Please design the bearing housing on which our floor robot's trailing squeegee swings. It hangs under the chassis plate.

Datum: the plate's underside, on the swing axis. The plate is 3 mm thick, with a 40.3 mm hole on the axis and four M5 threads at 15 mm to each side and 26 mm ahead and behind. Two 6002 bearings (15 × 32 × 9) carry the spindle. The upper one's lower face is 20 mm below the datum, the lower one's 79 mm. The upper bearing and the spindle's end screw go in from above. Below the housing turns a fork 40 mm wide front to back, and a driver must get past it to the screws.

If the squeegee snags, 500 N pulls sideways 127 mm below the datum. Up to 3 mm of spilt water may stand on the plate, and a tank's floor lies 12 mm above it. One per machine, 300 a year.

Everything here is round about one axis, so it is turned, from 6061-T6, and anodised against the water.

The two seats are bored 31.98 mm for a tight fit on the outer rings, with a 28 mm bore between them as shoulders. The upper seat's bore runs on to the top, so that the bearing is pressed in from above, down to its shoulder, and the end screw follows.

The bearings' centres are 59 mm apart. In a snag the lower one takes 500 × 111.5 / 59 = 945 N, which a 6002 stands. At the flange's root the barrel is 44 mm outside and 32 inside; 59.5 N·m gives 10 MPa.

The flange is 76 mm across and 8 thick. Its four holes match the plate's threads, and at 26 mm fore and aft their screw heads clear the fork's 20. A 40 mm pilot centres the housing and stands 4 mm proud of the plate, above the spilt water.

CAD program (FreeCAD, mm):

```python
"""Swivel housing. Two seats 32 N7 for 6002 bearings. Its pilot stands proud of the chassis, so that spilt water stays out. z = 0 is its lower end, 79 below the plate's underside; z points up."""

import math
import FreeCAD as App
import Part
from FreeCAD import Vector

PLATE = 3.04
CLEAR = {3: 3.4, 4: 4.5, 5: 5.5, 6: 6.6, 8: 9}  # clearance holes
DECK_TOP = 280
UNDER = DECK_TOP - PLATE
HOUSING_Z = 198
HOUSING_BOLT_R = 30


def lathe(points):
    """Revolves a half section (radius, z) about z."""
    section = [Vector(r, 0, z) for r, z in points]
    face = Part.Face(Part.makePolygon(section + section[:1]))
    return face.revolve(Vector(0, 0, 0), Vector(0, 0, 1), 360)


def ring(radius, count, z, start=0):
    return [Vector(radius * math.cos(a), radius * math.sin(a), z) for a in (math.radians(start + 360 * k / count) for k in range(count))]


HOUSING_FLANGE = 8
HOUSING_PILOT = (40, 7)
HOUSING_H = UNDER - HOUSING_Z
FLANGE_HOLES = [p for k, p in enumerate(ring(HOUSING_BOLT_R, 6, HOUSING_H - HOUSING_FLANGE - 1)) if k % 3]  # a driver passes the fork to reach them from below
UPPER_SEAT = HOUSING_H - 20
HOUSING_TOP = HOUSING_H + HOUSING_PILOT[1]
HOUSING_OUT = [(21.5, 0), (22, 0.5), (22, HOUSING_H - HOUSING_FLANGE), (38, HOUSING_H - HOUSING_FLANGE), (38, HOUSING_H)]
HOUSING_SPIGOT = [(HOUSING_PILOT[0] / 2, HOUSING_H), (HOUSING_PILOT[0] / 2, HOUSING_TOP - 1), (HOUSING_PILOT[0] / 2 - 1, HOUSING_TOP)]
SEAT_R = 15.99
HOUSING_IN = [(SEAT_R + 0.5, HOUSING_TOP), (SEAT_R, HOUSING_TOP - 0.5), (SEAT_R, UPPER_SEAT), (14, UPPER_SEAT), (14, 9), (SEAT_R, 9), (SEAT_R, 0.5), (SEAT_R + 0.5, 0)]

housing = lathe([*HOUSING_OUT, *HOUSING_SPIGOT, *HOUSING_IN])
holes = [Part.makeCylinder(CLEAR[5] / 2, HOUSING_FLANGE + 2, p) for p in FLANGE_HOLES]

result = housing.cut(holes)
Part.show(result)
```
